This frame closes the lower shell of a toy quadcopter, keeps the folding arms on their pivots and carries the circuit board over the cell. Datum: craft centre, ground z = 0, nose +x, mm.
- Shell: rim z 17.2, outside 49.0 x 22.4; 1.4 mm screws at (±19.7, ±6.15).
- Pivots: posts 3.9 across, tops at (0, ±16, 16.6), each taking a 1.4 mm screw. Eyes, 5.8 across, end at z 16.1 and must stay free.
- Hinge barrels: radius 5.5, outer wall missing above z 11.4 between the arms and over the rear arm, which swings there from 36° (open) to 3°; front arm's open stop at 36°.
- Spring leaves at y ±10.1, tops z 15.5 in the middle, must not climb. Their piers (x ±4.7 to ±7.2, inner face y ±8.98) are pushed inward by up to 27 N.
- Board: underside z 18.5, holes 1.5 at (−15.4, −7) and (15.4, 7), parts beneath; the aerial's joint at (−15.7, −3.4) reaches down to z 17.7.
- Canopy screws rise through the board at x −14 and 10.3.
- Cell top z 11.9, with 2 of foam above.
- Leads pass at x ±9.4; switch, lamp and cell leads at the ends.
- 100,000 a year.

One ABS moulding does all these jobs, because each extra piece would add its own error between pivots and board. A 1 mm deck lies on the shell's rim. From it hangs a tray down to z 13.9, which is the cell's roof and leaves 3.6 mm under the board for its parts.

At each pivot an ear bears on the post's top, and a collar stops 0.1 mm above the upper eye. Tightening the screw therefore can't clamp the arms. An apron drops from the ear to fill the barrel's missing wall, with a thick end behind the front arm's stop.

Pads on the tray stand 0.02 mm from the piers and take over the springs' push once a pier gives. A short blade 0.15 mm above the leaves keeps them down.

The canopy screws go up through 3.2 mm bores in two towers, which also support the board. Two 1.3 mm pins on opposite corners locate it. Everything draws vertically.

The part in CadQuery (millimetres):

```python
"""Chassis."""

import math
import cadquery as cq

WALL = 1.0
DRAFT = 1.0
FINE_DRAFT = 0.6
SLOT_DRAFT = 2.1
PLAY = 0.15
EDGE_R = 0.4
ROOT_R = 0.3
BODY_HALF_L = 25.3
BODY_HALF_W = 12.0
SIDE_R = 140.0
END_R = 30.0
CORNER_R = 5.0
FLOOR_Z = 2.9
SEAM_Z = 17.2
PIVOT_Y = 16.0
BARREL_R = 5.5
BARREL_FLANK = 20.0
BARREL_ROOT_Y = 10.3
EAR_TOP_Z = 19.0
EAR_EDGE_R = 1.2
RECESS_D = 4.6
RECESS_Z = 17.6
RECESS_RIM = (5.8, 0.3)
POST_TOP_Z = 16.6
END_PLAY = 0.1
STOP_WALL = 1.9
ARM_ANGLE = 36.0
FOLD = 33.0  # an arm's swing from open to folded, in degrees
STEP = 5.5
ARM_Z = 5.2
ARM_TOP_Z = 11.4
ARM_W = 5.5
EYE_D = 5.8
EYE_BORE = 4.0
EYE_TOP_Z = ARM_Z + STEP - END_PLAY
SPRING_L = 13.0
SPRING_W = 5.0
SPRING_END = (1.2, 5.4)  # the leaves of one side stand on each other by their wider ends
SPRING_Y = 10.1
PIER_X = (4.7, 7.2)
PIER_Y = (8.85, 10.9)
PIER_BACKING = (1.7, 0.02)  # width and gap of the chassis's pad behind it
CLEAR_D = 1.6
CORNER_SCREW = (19.7, 6.15)
CANOPY_SCREW_X = (-14.0, 10.3)
DECK_Z = SEAM_Z + WALL
TRAY_X = (-16.8, 13.0)
TRAY_HALF_W = 8.6
TRAY_Z = 13.9
TOWER_BORE = 3.2
TOWER_SEAT_Z = SEAM_Z
LEAD_X = 9.4
END_NOTCH_W = 8.8
BOARD_PINS = ((-15.4, -7.0), (15.4, 7.0))
BOARD_PIN_D = 1.3
BOARD_SEAT_D = 2.3
LEDGE_Z = FLOOR_Z + 2 * WALL
BOARD_Z = 18.5
BOARD_T = 0.8
AERIAL_AT = (-15.7, -3.4)
AERIAL_RELIEF = 3.0
SIDES = (1, -1)
QUARTERS = ((1, 1), (1, -1), (-1, -1), (-1, 1))


def level(z):
    return cq.Workplane("XY", origin=(0, 0, z))


def polar(radius, angle):
    return radius * math.cos(math.radians(angle)), radius * math.sin(math.radians(angle))


def lean(height, angle):
    return height * math.tan(math.radians(angle))


def tub(plan, depth, radius):
    """The plan hanging with the usual draft, its lower edge rounded."""
    return plan.extrude(-depth, taper=DRAFT).faces("<Z").edges().fillet(radius)


def body_plate(inset, z, thickness):
    """A plate with the body's outline: bulged sides and ends with round corners."""
    side = level(z).circle(SIDE_R - inset).extrude(thickness)
    end = level(z).circle(END_R - inset).extrude(thickness).rotate((0, 0, 0), (0, 0, 1), 90)
    plate = side.translate((0, BODY_HALF_W - SIDE_R, 0)).intersect(side.translate((0, SIDE_R - BODY_HALF_W, 0)))
    for s in SIDES:
        plate = plate.intersect(end.translate((s * (BODY_HALF_L - END_R), 0, 0)))
    return plate.edges("|Z").fillet(CORNER_R - inset)


def barrel_plan(inset, z, root=BARREL_ROOT_Y):
    """A hinge barrel: a round end on two flanks that spread toward the body."""
    x, y = polar(BARREL_R - inset, BARREL_FLANK)
    y += PIVOT_Y
    foot = x + lean(y - root, BARREL_FLANK)
    return (
        level(z)
        .moveTo(x, y)
        .threePointArc((0, PIVOT_Y + BARREL_R - inset), (-x, y))
        .lineTo(-foot, root)
        .lineTo(foot, root)
        .close()
    )


def beside_arm(end, along, across, angle):
    """A point beside an arm that stands at that angle; across counts outward."""
    x, y = polar(along, angle)
    dx, dy = polar(across, angle + 90)
    return end * (x + dx), PIVOT_Y + y + dy


def tray_plan(inset, z):
    outline = (
        cq.Sketch()
        .rect(TRAY_X[1] - TRAY_X[0] - 2 * inset, 2 * (TRAY_HALF_W - inset))
        .vertices()
        .fillet(1.5 - inset)
    )
    return cq.Workplane("XY", origin=(sum(TRAY_X) / 2, 0, z)).placeSketch(outline)


def apron():
    """The barrel's wall over the rear arm. Its thick end backs the front arm's open stop."""
    drop = SEAM_Z - ARM_TOP_Z - PLAY
    slot, stop = ARM_W / 2 + lean(SEAM_Z - ARM_Z, SLOT_DRAFT) - PLAY, ARM_W / 2 - lean(STEP, DRAFT)
    corners = [
        (1, 1, stop, ARM_ANGLE),
        (1, 9, stop, ARM_ANGLE),
        (-1, 9, slot, ARM_ANGLE),
        (-1, 9, -slot, ARM_ANGLE - FOLD),
        (-1, 1, -slot, ARM_ANGLE - FOLD),
    ]
    reach = (
        level(SEAM_Z)
        .polyline([beside_arm(*corner) for corner in corners])
        .close()
        .extrude(-drop, taper=SLOT_DRAFT)
    )
    thick_end = (
        level(SEAM_Z)
        .center(0, PIVOT_Y + BARREL_R / 2 + 0.4)
        .rect(3 * BARREL_R, BARREL_R)
        .extrude(-drop, taper=DRAFT)
    )
    eye_room = (
        level(SEAM_Z - drop)
        .center(0, PIVOT_Y)
        .circle(BARREL_R - STOP_WALL)
        .extrude(drop, taper=DRAFT)
    )
    room = (
        barrel_plan(WALL + 0.15, SEAM_Z - drop, root=8)
        .extrude(drop, taper=FINE_DRAFT)
        .cut(thick_end)
        .union(eye_room)
    )
    return barrel_plan(0, SEAM_Z).extrude(-drop, taper=DRAFT).cut(room).intersect(reach)


def ear():
    """The upper leaf of a barrel."""
    return (
        barrel_plan(0, SEAM_Z)
        .extrude(EAR_TOP_Z - SEAM_Z)
        .faces(">Z")
        .edges("not <Y")
        .fillet(EAR_EDGE_R)
        .union(apron())
    )


def tray_room():
    return tub(tray_plan(WALL, DECK_Z), DECK_Z - TRAY_Z - WALL, ROOT_R)


def tower(x):
    """A canopy screw's tower, joined to the tray's end wall."""
    r = TOWER_BORE / 2 + WALL
    out = math.copysign(1, x)
    return (
        level(TRAY_Z + WALL)
        .moveTo(x, r)
        .lineTo(x + out * 2.4, r)
        .lineTo(x + out * 2.4, -r)
        .lineTo(x, -r)
        .threePointArc((x - out * r, 0), (x, r))
        .close()
        .extrude(DECK_Z - TRAY_Z - WALL, taper=DRAFT)
    )


def tower_bore(x):
    """The way for a canopy screw's head and the driver."""
    return level(TRAY_Z).center(x, 0).circle(TOWER_BORE / 2).extrude(TOWER_SEAT_Z - TRAY_Z, taper=DRAFT)


def pier_backings():
    """Pads on the tray's wall that take the springs' push off the piers of one side. Their foot is a lead-in."""
    wide, gap = PIER_BACKING
    face = PIER_Y[0] + lean(SEAM_Z - LEDGE_Z, FINE_DRAFT) - gap
    return (
        level(SEAM_Z)
        .pushPoints([(end * (PIER_X[0] + wide / 2), face - WALL / 2) for end in SIDES])
        .rect(wide, WALL)
        .extrude(-(SEAM_Z - TRAY_Z - EDGE_R), taper=FINE_DRAFT)
        .faces("<Z")
        .edges(">Y")
        .chamfer(EDGE_R)
    )


def aerial_relief():
    """Room for the aerial's solder joint."""
    return (
        level(SEAM_Z)
        .center(AERIAL_AT[0] - 0.5, AERIAL_AT[1] - 0.6)
        .rect(AERIAL_RELIEF + 1, AERIAL_RELIEF)
        .extrude(WALL)
    )


collar = EYE_TOP_Z + STEP + END_PLAY
springs_top = LEDGE_Z + 1.5 * SPRING_END[1] + SPRING_W / 2
pivots = [(0, side * PIVOT_Y) for side in SIDES]

chassis = body_plate(WALL + 0.2, SEAM_Z, WALL)
leaf = ear()
chassis = chassis.union(leaf).union(leaf.mirror("XZ"))
chassis = chassis.union(
    level(SEAM_Z)
    .pushPoints([(0, side * SPRING_Y) for side in SIDES])
    .rect(SPRING_L / 2, WALL)
    .extrude(-(SEAM_Z - springs_top - PLAY), taper=FINE_DRAFT)
)  # it keeps the leaves down
chassis = chassis.union(level(collar).pushPoints(pivots).circle(EYE_D / 2).extrude(SEAM_Z - collar))
chassis = chassis.cut(level(collar).pushPoints(pivots).circle(EYE_BORE / 2).extrude(POST_TOP_Z - collar))
for x, y in pivots:
    rim = cq.Solid.makeCone(
        RECESS_RIM[0] / 2, RECESS_RIM[0] / 2 - RECESS_RIM[1], RECESS_RIM[1], cq.Vector(x, y, EAR_TOP_Z)
    )
    chassis = chassis.union(cq.Workplane(obj=rim))
chassis = (
    chassis.copyWorkplane(level(EAR_TOP_Z + RECESS_RIM[1]))
    .pushPoints(pivots)
    .cboreHole(CLEAR_D, RECESS_D, EAR_TOP_Z + RECESS_RIM[1] - RECESS_Z, 3)
)

# The tray is the battery's roof and takes the parts under the board
chassis = chassis.union(tub(tray_plan(0, SEAM_Z), SEAM_Z - TRAY_Z, EDGE_R))
pads = pier_backings()
chassis = chassis.union(pads).union(pads.mirror("XZ"))
chassis = chassis.cut(tray_room())
for x in CANOPY_SCREW_X:
    chassis = (
        chassis.union(tower(x))
        .union(level(DECK_Z).center(x, 0).circle(TOWER_BORE / 2 + 0.4).extrude(BOARD_Z - DECK_Z))
        .cut(tower_bore(x))
        .cut(level(BOARD_Z).center(x, 0).circle(CLEAR_D / 2).extrude(-2))
    )

# Seats and locating pins of the board
for x, y in BOARD_PINS:
    foot = TRAY_Z + WALL if TRAY_X[0] < x < TRAY_X[1] else DECK_Z
    seats = (
        level(foot)
        .pushPoints([(x, s * y) for s in SIDES])
        .circle(BOARD_SEAT_D / 2)
        .extrude(BOARD_Z - foot, taper=DRAFT)
    )
    pin = cq.Solid.makeCone(BOARD_PIN_D / 2, BOARD_PIN_D / 2 - 0.1, BOARD_T + 0.5, cq.Vector(x, y, BOARD_Z))
    chassis = chassis.union(seats).union(cq.Workplane(obj=pin))

# Notches for the switch, the battery's pigtail and the motor leads
switch_notch = level(SEAM_Z).center(TRAY_X[0] - 5.4, 0).rect(10, END_NOTCH_W).extrude(WALL).edges("|Z").fillet(0.5)
pigtail_notch = level(SEAM_Z).center(TRAY_X[1] + 7.2, 0).rect(14, END_NOTCH_W).extrude(WALL).edges("|Z").fillet(0.5)
lead_notches = (
    level(SEAM_Z)
    .pushPoints([(end * LEAD_X, side * (TRAY_HALF_W + 2.2)) for end, side in QUARTERS])
    .rect(2.8, 4)
    .extrude(WALL)
    .edges("|Z")
    .fillet(0.5)
)
chassis = chassis.cut(switch_notch).cut(pigtail_notch).cut(lead_notches)
chassis = chassis.cut(
    level(DECK_Z)
    .pushPoints([(end * CORNER_SCREW[0], side * CORNER_SCREW[1]) for end, side in QUARTERS])
    .circle(CLEAR_D / 2)
    .extrude(-WALL)
)
chassis = chassis.cut(aerial_relief())

result = chassis
```
